Gloved, wet hands close a drone's pesticide tank with this cap, which screws on a neck 104 mm over its square thread (groove 2.65 wide and 2.7 deep, lead 5 mm) and squeezes a foam ring, 105 x 88 x 3 mm, by 1 mm on the neck's top face. The neck is 24 mm high, and its flange and the ring of the cap's strap fill the lowest 3.5 mm, which the skirt must clear. On its axis it holds an air vent: a stem just under 9 mm thick needs 7.5 mm of grip from the lid's top, and under the vent's 26 mm head, 4 mm above the lid, the 1.5 mm eye of a retaining strap must turn freely and lead out over the edge. The maker's moulds have no unscrewing cores, and 2,000 caps are needed a year.

Without an unscrewing core the cap is moulded with a plain bore, and the thread is turned afterwards. PP resists the chemicals and machines cleanly. The thread has 0.5 mm of radial play for grit, and a relief behind it gives the tool run-out and keeps the foam ring in place.

Ten hollow lobes bring the grip to 120 mm across, so gloves turn it without a tool. The 2.5 mm lid lies 2 mm below the rim, stiffened by four spokes; a fifth place is left free.

A boss under the lid adds 5 mm, which gives the vent's stem its 7.5 mm of grip. A raised ring, 2.2 mm high, lifts the strap's eye just over the rim and leaves it 0.3 mm of play under the vent's head.

CAD program (CadQuery, mm):

```python
"""Filler cap. Screw cap with a scalloped grip, a sunk lid with four spokes, and a socket for the vent.

z = 0 is the skirt's open edge; the lid's top lies at z = 24.
"""

import math
import cadquery as cq

DRAFT = 1
LEAST_DRAFT = 0.6
NECK_D = 104
NECK_H = 24
CAP_D, CAP_H, CAP_WALL = 120, 24, 2.5
SEAL_T = 3
CAP_SQUEEZE = 1
CAP_LEAD, NECK_RIDGE, GROOVE_TOOL, NECK_THREAD = 5, 2.7, 2.65, 20  # square thread of neck and cap
CAP_PLAY = 0.5
CAP_RELIEF = 6.3
CAP_UNDERCUT = 0.2
RUN_OUT = NECK_RIDGE + CAP_UNDERCUT  # a thread's ends are chamfered at 45 degrees to below its root, so that they leave no feather
VENT_D = 26
VENT_STEM = 9
VENT_BOSS = 5
TETHER_SEAT = 2.2
Z = cq.Vector(0, 0, 1)


def tan(angle):
    return math.tan(math.radians(angle))


def polar(r, angle):
    return r * math.cos(math.radians(angle)), r * math.sin(math.radians(angle))


def inset(points, by):
    """An outline with every edge moved inward."""
    ring = [cq.Vector(*p) for p in points]
    sense = math.copysign(1, sum(a.cross(b).z for a, b in zip(ring, ring[1:] + ring[:1])))
    normals = [Z.cross(b - a).normalized() * sense for a, b in zip(ring, ring[1:] + ring[:1])]
    moved = [p + (m + n) * (by / (1 + m.dot(n))) for p, m, n in zip(ring, normals[-1:] + normals, normals)]
    return [(p.x, p.y) for p in moved]


def prism(points, height, draft):
    """An outline extruded from z = 0; it narrows by the draft as it goes."""
    low = [cq.Vector(x, y, 0) for x, y in points]
    high = [cq.Vector(x, y, height) for x, y in inset(points, height * tan(draft))]
    sides = [[a, b, d, c] for a, b, c, d in zip(low, low[1:] + low[:1], high, high[1:] + high[:1])]
    faces = [cq.Face.makeFromWires(cq.Wire.makePolygon(side, close=True)) for side in (low, high, *sides)]
    return cq.Solid.makeSolid(cq.Shell.makeShell(faces))


def peg(z, d, length, draft):
    """A round boss or hole, going down from the level z."""
    return cq.Solid.makeCone(d / 2, d / 2 - length * tan(draft), length, cq.Vector(0, 0, z), cq.Vector(0, 0, -1))


def turned(profile):
    """Revolves (radius, height) about Z."""
    return cq.Workplane("XZ").polyline(profile).close().revolve(360, (0, 0, 0), (0, 1, 0))


def square_groove(start, mouth, floor, turns=4):
    """A right-hand thread about Z, in half turns; it starts on +x at the height start."""
    foot = mouth - 0.3
    helix = cq.Wire.makeHelix(CAP_LEAD, CAP_LEAD / 2, mouth, center=cq.Vector(0, 0, start))
    half = (
        cq.Workplane("XZ", origin=((foot + floor) / 2, 0, start))
        .rect(floor - foot, GROOVE_TOOL)
        .sweep(cq.Workplane(obj=helix), isFrenet=True)
        .val()
    )
    return cq.Workplane("XY").newObject(
        [half.moved(cq.Location(cq.Vector(0, 0, k * CAP_LEAD / 2), Z, 180 * k)) for k in range(2 * turns)]
    )


CAP_Z = NECK_H + SEAL_T - CAP_SQUEEZE + CAP_WALL - CAP_H

r, bore, under = CAP_D / 2, NECK_D / 2, CAP_H - CAP_WALL
crest, root = bore + CAP_PLAY - NECK_RIDGE, bore + CAP_PLAY  # of the thread in the cap
# height of the groove on +x; the cap's thread bears up on the neck's
groove_start = NECK_H - CAP_Z - NECK_THREAD - CAP_LEAD + GROOVE_TOOL - 0.08

relief = [
    (root + CAP_UNDERCUT, under),
    (root + CAP_UNDERCUT, under - CAP_RELIEF),
    (crest, under - CAP_RELIEF - RUN_OUT),
    (crest, RUN_OUT),
    (root + CAP_UNDERCUT, 0),
]
cap = turned([
    (0, under),
    *relief,
    (bore + 2.75, 0),
    (bore + 2.5, CAP_H),
    (bore + 1, CAP_H + 2),
    (bore - 2, CAP_H + 2),
    (bore - 4, CAP_H),
    (0, CAP_H),
])

for turn in range(18, 360, 36):  # grip lobes
    lobe = [polar(bore + 1.6, turn - 12), polar(r, turn - 6), polar(r, turn + 6), polar(bore + 1.6, turn + 12), polar(bore + 1.6, turn)]
    hollow = [polar(bore + 2.4, turn - 8), polar(r - 1.8, turn - 5), polar(r - 1.8, turn + 5), polar(bore + 2.4, turn + 8), polar(bore + 2.4, turn)]
    cap = cap.union(prism(lobe, CAP_H - 3, 2)).cut(prism(hollow, CAP_H - 5, DRAFT))

# spokes
spoke_start, spoke_end = 12, bore - 2.5
spoke = (
    cq.Workplane("XY", origin=(0, 0, CAP_H))
    .moveTo((spoke_start + spoke_end) / 2, 0)
    .rect(spoke_end - spoke_start, 3)
    .extrude(1.4, taper=LEAST_DRAFT)
)
for turn in range(72, 360, 72):
    cap = cap.union(spoke.rotate((0, 0, 0), (0, 0, 1), turn - 90))

# seat for the tether
cap = cap.union(turned([
    (VENT_D / 2 - 2.4, CAP_H),
    (VENT_D / 2, CAP_H),
    (VENT_D / 2 - 0.2, CAP_H + TETHER_SEAT),
    (VENT_D / 2 - 2.2, CAP_H + TETHER_SEAT),
]))

# socket for the vent
cap = cap.union(peg(under, VENT_STEM + 4.4, VENT_BOSS, DRAFT))
cap = cap.cut(peg(CAP_H, VENT_STEM, CAP_WALL + VENT_BOSS, LEAST_DRAFT))

cap = cap.cut(square_groove(groove_start, crest, root))

result = cap
```
